- Job: an outrigger that joins one caster to the tank of a shop vacuum and stows a tool on top.
- Datum: the caster's swivel axis; heights from the tank's underside. The tank's axis is 214 mm inboard.
- Tank: side at radius 167 mm at the base, 169 at 26 mm up, then a step to 170.5 at 28 mm and on to 171 at 50 mm. A dovetail groove, open below, runs 37 mm up; it is 47 mm wide at radius 153 and 22 mm at radius 179, and narrows upward by 1° a side. A blind hole for a 4.2 mm screw lies 73 mm inboard.
- Caster: 8 mm stem, reduced to 7.2 mm from 16.5 mm up, its tip at 48.8 mm, its collar's top at 3 mm. A spring ring on it, 8.56 mm across when free, sits at 10.5 mm. The wheel swings within 32 mm of the axis at height −11 and tops out at −5.
- Tool: 31.75 mm male end, standing upright.
- Load: up to 150 N upward through the stem's tip when an uneven floor leaves two feet carrying. Wet floors.
- 600,000 a year.

The foot has to pass a load from the caster to a tank wall well inboard, so it grips the tank in two places. A dovetail key fills the groove with 0.2 mm of play, and a 52 mm wide toe lies under the tank's floor, where one screw holds it. The groove is wider inside, so the foot cannot pull away outward.

It is injection-moulded PP with 2.2 mm walls, open below. Two thin webs carry the toe's side walls on toward the sockets and rise clear of the wheel's swing.

The caster's socket is 8.4 mm at the mouth and 45 mm deep, and the stem bears on its closed end. A short flared lead-in closes the spring ring as the stem goes in.

The tool's socket surrounds the same post. Its bore tapers from 33.2 to 30.8 mm over 21 mm, so a 31.75 mm end wedges about 13 mm down.

CAD program (FreeCAD, mm):

```python
"""Foot."""

import math
import FreeCAD as App
import Part
from FreeCAD import Vector

CLEAR_42 = 4.6
BASE = 55
TANK_H = 332
TANK_R = 180
SHELF_Z = 283  # the tank's widest line
TANK_SIDE = [(169.3, 26.5), (170.5, 28), (174.5, 156), (178.5, 162), (180.5, SHELF_Z)]
DOVETAIL, DOVETAIL_H = [(153, -23.5, 3.6), (179, -11), (179, 11), (153, 23.5, 3.6)], 37
FOOT_SCREW_R = 141
FOOT_R, FOOT_WALL, FOOT_LOW, DECK = 214, 2.2, -11, 27
FOOT = [(-64, -44), (38, -32, 28), (38, 32, 28), (-64, 44)]
FOOT_DECK = [(-35, -33, 16), (30.5, -25.5, 21), (30.5, 25.5, 21), (-35, 33, 16)]
FOOT_STEPS = [(FOOT_LOW, 0), (8.5, 0.4), (12, 3.6), (56, 4.6)]  # height, set-back
FOOT_TOE_W, FOOT_WEB = 52, [(-60, FOOT_LOW), (-35, FOOT_LOW), (0, 6), (0, 60), (-60, 60)]  # the webs rise clear of the wheel's swing
POST_Z = 51
TOOL_SOCKET = [(0, POST_Z), (12, POST_Z), (12.3, 30), (15.4, 30), (16.6, POST_Z), (24.2, POST_Z, 1.5), (24.8, 18), (0, 18)]  # its taper grips a 1-1/4 inch (31.75) male end
FORK_Z = 55.5
STEM_D = 8
COLLAR_T = 2.5
SOCKET_Z = FORK_Z + COLLAR_T + 1 - BASE

ORIGIN, Y_AXIS, Z_AXIS = Vector(0, 0, 0), Vector(0, 1, 0), Vector(0, 0, 1)


def inset(points, by):
    """The outline moved in; an edge on the axis stays."""
    edges = [(Vector(*a[:2]), Vector(*b[:2])) for a, b in zip(points, points[1:] + points[:1])]
    way = math.copysign(1, sum(a.cross(b).z for a, b in edges))
    normals = [Vector(0, 0, way).cross(b - a).normalize() for a, b in edges]
    moves = [0 if a.x == b.x == 0 else by for a, b in edges]
    out = []
    for k, (u, v, *radius) in enumerate(points):
        m, n, s, t = normals[k - 1], normals[k], moves[k - 1], moves[k]
        turn = m.cross(n).z
        radius = [r - math.copysign(1, turn * way) * by for r in radius]
        out.append((u + (s * n.y - t * m.y) / turn, v + (t * m.x - s * n.x) / turn, *radius))
    return out


def sketch(points, w=0, z=0):
    """The edges of an outline, moved in by w, at height z."""
    points = inset(points, w)
    vertices = [Vector(p[0], p[1], z) for p in points]
    corners = []
    for k, (p, v) in enumerate(zip(points, vertices)):
        if len(p) == 3 and p[2] > 0.2:
            radius = p[2]
            a = (vertices[k - 1] - v).normalize()
            b = (vertices[(k + 1) % len(vertices)] - v).normalize()
            half = a.getAngle(b) / 2
            middle = (a + b).normalize()
            reach = radius / math.tan(half)
            corners.append((v + a * reach, v + middle * (radius / math.sin(half) - radius), v + b * reach))
        else:
            corners.append((v,))
    edges = []
    for corner, following in zip(corners, corners[1:] + corners[:1]):
        if len(corner) == 3:
            edges.append(Part.Arc(*corner).toShape())
        edges.append(Part.LineSegment(corner[-1], following[0]).toShape())
    return edges


def rect(u0, u1, v0, v1, *radius):
    return [(u0, v0, *radius), (u1, v0, *radius), (u1, v1, *radius), (u0, v1, *radius)]


def slope(degrees):
    return math.tan(math.radians(degrees))


def turned(points, w=0):
    """An outline (radius, z), moved in by w and revolved."""
    solid = Part.Face(Part.Wire(sketch(points, w))).revolve(ORIGIN, Y_AXIS, 360)
    return solid.rotated(ORIGIN, Vector(1, 1, 1), 120)  # x to y, y to z


def prism(points, z0, z1, draft=0, w=0):
    """An outline, moved in by w and extruded; it narrows by the draft on its way to z1."""
    low = sketch(points, w, z0)
    high = sketch(points, w + (z1 - z0) * slope(draft), z1)
    faces = [Part.Face(Part.Wire(low)), Part.Face(Part.Wire(high))]
    for a, b in zip(low, high):
        a0, a1 = a.valueAt(a.FirstParameter), a.valueAt(a.LastParameter)
        b0, b1 = b.valueAt(b.FirstParameter), b.valueAt(b.LastParameter)
        if isinstance(a.Curve, Part.Circle):  # a rounded corner is part of a cone
            angle = math.degrees(a.LastParameter - a.FirstParameter)
            faces.append(Part.LineSegment(a0, b0).toShape().revolve(a.Curve.Center, a.Curve.Axis, angle))
        else:
            faces.append(Part.Face(Part.makePolygon([a0, a1, b1, b0, a0])))
    return Part.Solid(Part.Shell(faces))


def peg(d, z0, z1, draft=0.6):
    """A round boss or hole, d across at z0."""
    return turned([(0, z0), (d / 2, z0), (d / 2 - abs(z1 - z0) * slope(draft), z1), (0, z1)])


def tank_cone(w):
    return turned([(0, -20), (165.2, -20), *TANK_SIDE, (TANK_R, TANK_H), (0, TANK_H)], w)


def foot_body(w):
    steps = []
    for (z0, back0), (z1, back1) in zip(FOOT_STEPS, FOOT_STEPS[1:]):
        steps.append(prism(FOOT, z0, z1, math.degrees(math.atan2(back1 - back0, z1 - z0)), back0 + w))
    body = steps[0].multiFuse(steps[1:])
    # crowned top that falls toward the nose
    crown = turned([(0, -80), (154, -80), (123, 50), (0, 50)], w)
    crown = crown.rotated(ORIGIN, Y_AXIS, 90).translated(Vector(0, 0, -95))
    at_tank = Vector(-FOOT_R, 0, 0)
    toe = rect(130, 179, -FOOT_TOE_W / 2, FOOT_TOE_W / 2, 5)
    return (
        body.common(crown)
        .cut(prism(FOOT_DECK, DECK - w, 60, -2, -w))
        .fuse(turned(TOOL_SOCKET, w))
        .cut(tank_cone(-0.3 - w).translated(at_tank))
        .fuse(prism(DOVETAIL, FOOT_LOW, DOVETAIL_H - 0.5 - w, 1, 0.2 + w).translated(at_tank))
        .fuse(prism(toe, FOOT_LOW, -w, 1, w).translated(at_tank))  # toe under the tank's floor
    )


# carry the toe's side walls on to the caster's socket
web = prism(rect(-55, 5, -0.6, 0.6), FOOT_LOW, 50, -0.55)  # FOOT_WEB trims its front end
web_y = (FOOT_TOE_W - FOOT_WALL) / 2
web_side = Part.makePolygon([Vector(x, -FOOT_TOE_W, z) for x, z in FOOT_WEB + FOOT_WEB[:1]])
webs = (
    web.translated(Vector(0, -web_y, 0))
    .fuse(web.translated(Vector(0, web_y, 0)))
    .common(Part.Face(web_side).extrude(Vector(0, 2 * FOOT_TOE_W, 0)))
)

room = foot_body(FOOT_WALL).cut(webs).cut(peg(STEM_D + 4.4, SOCKET_Z, 50, -0.6))
rib = prism(rect(4, 45, -0.7, 0.7), SOCKET_Z + 2, 50, -0.6)
for angle in (0, 90, 180, 270):
    room = room.cut(rib.rotated(ORIGIN, Z_AXIS, angle))

foot = (
    foot_body(0)
    .cut(room)
    .cut(peg(STEM_D + 0.4, SOCKET_Z, POST_Z - FOOT_WALL))  # the caster's stem swivels in it and bears on its end
    .cut(peg(STEM_D + 1.4, SOCKET_Z, SOCKET_Z + 1, 30))  # lead-in that closes the grip ring
    .cut(peg(CLEAR_42, 0, -FOOT_WALL, 0).translated(Vector(FOOT_SCREW_R - FOOT_R, 0, 0)))
)

result = foot.removeSplitter()
Part.show(result)
```
